This ring guides the rod of a spring balancer where it leaves the iron shell. Datum is the shell's machined nose face, with plus pointing outward along the rod.

- The nose is a pad 102 across with a 66 bore through its 28 mm wall, and four M6 threads on an 83 circle.
- The rod is 50 in diameter and slides 263 mm, slowly and often.
- It runs in a bought dry bush, 55 outside and 30 long, which goes in from the inside of the shell.
- The eye on the rod's end comes within 73 mm of the face.

The springs press on the shell's wall and not on this piece. It sees only the rod's side forces and the bush's friction. Dust and splash outside. 150 a year.

What matters is that the rod runs true to the shell, so the ring centres itself in the 66 bore with a spigot of 65.94. It is turned from C45, counterbored and blackened.

The spigot goes 26 mm into the wall. The bush's seat starts at its inner end and runs to 4 mm outside the face, which makes the 30 mm the bush needs. Beyond that the bore closes to 51. This step stops the rod from dragging the bush out, and still clears the rod by half a millimetre. Between bush and shell 5.5 mm of steel remain, enough to press the bush in.

The flange is 98 across, inside the pad, and 12 thick. Its four screw heads are sunk 6.5 mm, so nothing stands proud toward the rod's eye, and 5.5 mm is left under them.

The part in FreeCAD (millimetres):

```python
"""Guide ring."""

import math
import FreeCAD as App
import Part
from FreeCAD import Vector

PILOT_PLAY = 0.06


def polar(radius, angle):
    return radius * math.cos(math.radians(angle)), radius * math.sin(math.radians(angle))


def circle_of(diameter, angles, z=0):
    return [Vector(*polar(diameter / 2, angle), z) for angle in angles]


def evenly(count, first=0):
    return [first + 360 * k / count for k in range(count)]


CLEARANCE = {3: 3.4, 4: 4.5, 5: 5.5, 6: 6.6, 8: 9, 10: 11, 12: 13.5, 16: 17.5}
COUNTERBORE = {6: 11, 8: 15, 10: 18, 12: 20, 16: 26}


def half_section(points):
    corners = [Vector(r, 0, z) for r, z in points]
    return Part.Face(Part.makePolygon(corners + corners[:1]))


def revolved(points):
    return half_section(points).revolve(Vector(0, 0, 0), Vector(0, 0, 1), 360)


ROD_D = 50
size, grip, sunk = 6, 5.5, 6.5
places = circle_of(83, evenly(4), 5.5)
ROD_BUSH = (55, -26, 4)  # outside, from and to

edge = 0.5
pilot_r = (66 - PILOT_PLAY) / 2
flange_r = 98 / 2
bush_r = ROD_BUSH[0] / 2
rod_r = (ROD_D + 1) / 2
bottom, shoulder, top = ROD_BUSH[1], ROD_BUSH[2], 12

# Half section of a turned piece; outer corners are chamfered.
GUIDE_RING = [
    (bush_r + edge, bottom),
    (pilot_r - edge, bottom),
    (pilot_r, bottom + edge),
    (pilot_r, 0),
    (flange_r - edge, 0),
    (flange_r, edge),
    (flange_r, top - edge),
    (flange_r - edge, top),
    (rod_r + edge, top),
    (rod_r, top - edge),
    (rod_r, shoulder),
    (bush_r, shoulder),
    (bush_r, bottom + edge),
]

# Each place lies under a screw head; grip is what the head clamps, sunk its counterbore.
holes = []
for place in places:
    holes.append(Part.makeCylinder(CLEARANCE[size] / 2, grip + sunk, place - Vector(0, 0, grip)))
    holes.append(Part.makeCylinder(COUNTERBORE[size] / 2, sunk, place))

result = revolved(GUIDE_RING).cut(holes).removeSplitter()
Part.show(result)
```
